A hollow leg of a measuring bridge ends 19 mm above a granite table, and this piece joins it to the air pad that it glides on. The leg is an extruded tube, 80 x 140 mm outside, with walls of 4 mm and one of 10 mm at the rear; two M5 screws come through its inner wall, one of the 140 mm sides, 28 mm above the table and 46 mm before and behind the pad's axis. The pad is 70 mm across and 14 mm thick. A ball in its back takes the load from an M12x1 screw on its axis, which ends 37 mm above the table and is locked by a nut 18 mm across flats, turned with a spanner from the outer side. A 5 mm air tube rises 25 mm behind the axis. About 550 N passes through, and 200 pieces a year are wanted.

Everything happens within 36 mm of height, so one block of 6061-T6 is milled from both sides. The outline follows the leg, 80 x 140 mm, and starts 3 mm above the table.

From below, a pocket 74 mm across leaves 2 mm round the pad and ends 16 mm up. The 12 mm floor above it carries the M12x1 thread and a 5.6 mm hole for the air tube, which may move a little as the pad aligns itself.

The leg stands on the shoulder at 19 mm. A spigot rises inside it to 36 mm and bears on the inner wall, where the two M5 screws pull it tight. It stays 2 mm off the opposite wall and 1 mm off the front and rear ones, more than an extrusion strays. A slot 70 mm wide runs across the spigot down to the floor, so that a spanner reaches the lock nut.

Without its four holes the block would take neither the pad's screw, nor the air tube, nor the leg's two screws. M12x1 goes through the floor on the pad's axis, and 5.6 mm through the floor 25 mm behind it. Two M5 threads, 10 mm deep, enter the spigot's inner face 28 mm above the table, 46 mm before and behind the axis; they are drilled and tapped from the side, in a third clamping. The program draws each thread as a plain bore of its outside diameter.

The part in CadQuery (millimetres):

```python
"""Sole."""

import cadquery as cq

TABLE_Z = 700
WALL_IN = 16
WALL_OUT = 28
COVER_Z = 703
SUPPORT_W = 80
SUPPORT_D = 140
SUPPORT_WALL = 4
SUPPORT_BACK = 10
SOLE_SHOULDER, SOLE_TOP, SOLE_SLOT, SOLE_POCKET = 19, 36, 70, 74  # shoulder and top: heights over the table; slot: width; pocket: diameter
SUPPORT_Z = TABLE_Z + SOLE_SHOULDER
RUN_OUT = 3  # pitches of core hole under a blind thread

# The spigot's sides
SPIGOT_X0, SPIGOT_X1 = SUPPORT_WALL - SUPPORT_W / 2 + 2, SUPPORT_W / 2 - SUPPORT_WALL
SPIGOT_Y0, SPIGOT_Y1 = SUPPORT_WALL - SUPPORT_D / 2 + 1, SUPPORT_D / 2 - SUPPORT_BACK - 1


def make_sole():
    """The leg stands on its shoulder. The spigot is screwed to one wall, and clears the others by more than an extrusion strays."""
    spigot = (
        cq.Workplane("XY", origin=(0, 0, SOLE_SHOULDER))
        .center((SPIGOT_X0 + SPIGOT_X1) / 2, (SPIGOT_Y0 + SPIGOT_Y1) / 2)
        .rect(SPIGOT_X1 - SPIGOT_X0, SPIGOT_Y1 - SPIGOT_Y0)
        .extrude(SOLE_TOP - SOLE_SHOULDER)
        .edges("|Z")
        .fillet(6)
    )
    slot = cq.Workplane("XY", origin=(0, 0, WALL_OUT)).rect(SUPPORT_W, SOLE_SLOT).extrude(SOLE_TOP)
    pocket = cq.Workplane("XY").circle(SOLE_POCKET / 2).extrude(WALL_IN)
    sole = (
        cq.Workplane("XY", origin=(0, 0, SOLE_SHOULDER))
        .rect(SUPPORT_W, SUPPORT_D)
        .extrude(COVER_Z - SUPPORT_Z)
        .edges("|Z")
        .fillet(8)
        .union(spigot)
        .cut(slot)
        .cut(pocket)
    )

    # Threads are cut at their outside diameter
    top = cq.Workplane("XY", origin=(0, 0, WALL_OUT))
    side = cq.Workplane("YZ", origin=(SPIGOT_X1, 0, WALL_OUT))
    return (
        sole.copyWorkplane(top)
        .pushPoints([(0, 0)])
        .hole(12, WALL_OUT - WALL_IN)  # the pad's screw
        .copyWorkplane(top)
        .pushPoints([(0, 25)])
        .hole(5.6, WALL_OUT - WALL_IN)  # the air tube
        .copyWorkplane(side)
        .pushPoints([(-46, 0), (46, 0)])
        .cboreHole(5 - 0.8, 5, 10, 10 + RUN_OUT * 0.8)  # the leg's screws
    )


result = make_sole()
```
